Our cabinet doors have one sheet of glass behind a wooden grid, to look like small panes. This part is the short horizontal piece of the grid, and at eight a cabinet we need 24,000 a year.

It bridges 119.75 mm between two upright members. Both are 10 mm thick where it meets them and can be pocketed from behind, up to 7.1 mm in from the edge. The glass touches the grid's rear face, and the front should be level with the uprights, 10 mm ahead of the glass. The pockets will be routed with a 7 mm cutter. It carries no weight, only an occasional push from a hand, and the glass backs it up. No joint or fixing should be visible from the front.

At 24,000 a year, each bar must drop in without fitting. A front half of 119.75 mm fills the whole of the gap, and a bar cut slightly long jams. The front half is therefore 119.55 mm long, which leaves 0.1 mm of room at each end, and the tenons' ends are 133.75 mm apart. It is pine, 35 mm wide and 10 mm thick, which fills the depth between the glass and the door's face.

Each end has a stub tenon 7.1 mm long and 5 mm thick, at the rear half of the bar. It reaches 7 mm into a pocket cut from behind, so the front half of the neighbour covers it and only a straight butt line shows. The glass closes the pocket from behind. Glue is enough, as the bar carries nothing.

A 7 mm cutter leaves corners of 3.5 mm radius, so the tenons' corners are rounded to the same 3.5 mm and need no squaring by hand. The pockets are routed 35.2 mm wide and 7.1 mm in from the edge, which gives the tenons 0.1 mm of room at their sides and ends. The tenon keeps the bar's full 35 mm width, which holds it level. The front edges are eased by 1 mm, so that a slight step at a joint reads as a line.

The model, in FreeCAD:

```python
"""Cross bar."""

import FreeCAD as App
import Part
from FreeCAD import Vector

CASE_W = 846
GAP = 2
FIT = 0.2  # room for the front half, both ends together
EASE = 1
POST = 45
OPENING = CASE_W - 2 * POST
FRAME = 50
BAR = 35
BAR_T = 10
MEETING_GAP = 3  # between the doors: their inner corners swing 0.7 wide, and the stiles swell
TENON_L, TENON_T, CORNER_R = 7, 5, 3.5
DOOR_W = (OPENING - 2 * GAP - MEETING_GAP) / 2
LIGHT_W = DOOR_W - 2 * FRAME
PANE_W = (LIGHT_W - BAR) / 2
length = PANE_W - FIT  # of the front half

bar = Part.makeBox(length, BAR, BAR_T, Vector(-length / 2, -BAR / 2, 0))
top_edges = [e for e in bar.Edges if all(v.Z > BAR_T - 0.001 for v in e.Vertexes)]
bar = bar.makeChamfer(EASE, top_edges)

# stub tenons, reaching TENON_L into the neighbours
tenons_l = PANE_W + 2 * TENON_L
tenons = Part.makeBox(tenons_l, BAR, TENON_T, Vector(-tenons_l / 2, -BAR / 2, 0))
corners = [e for e in tenons.Edges if abs(e.Vertexes[0].Z - e.Vertexes[1].Z) > 0.001]
tenons = tenons.makeFillet(CORNER_R, corners)

result = bar.fuse(tenons).removeSplitter()
Part.show(result)
```
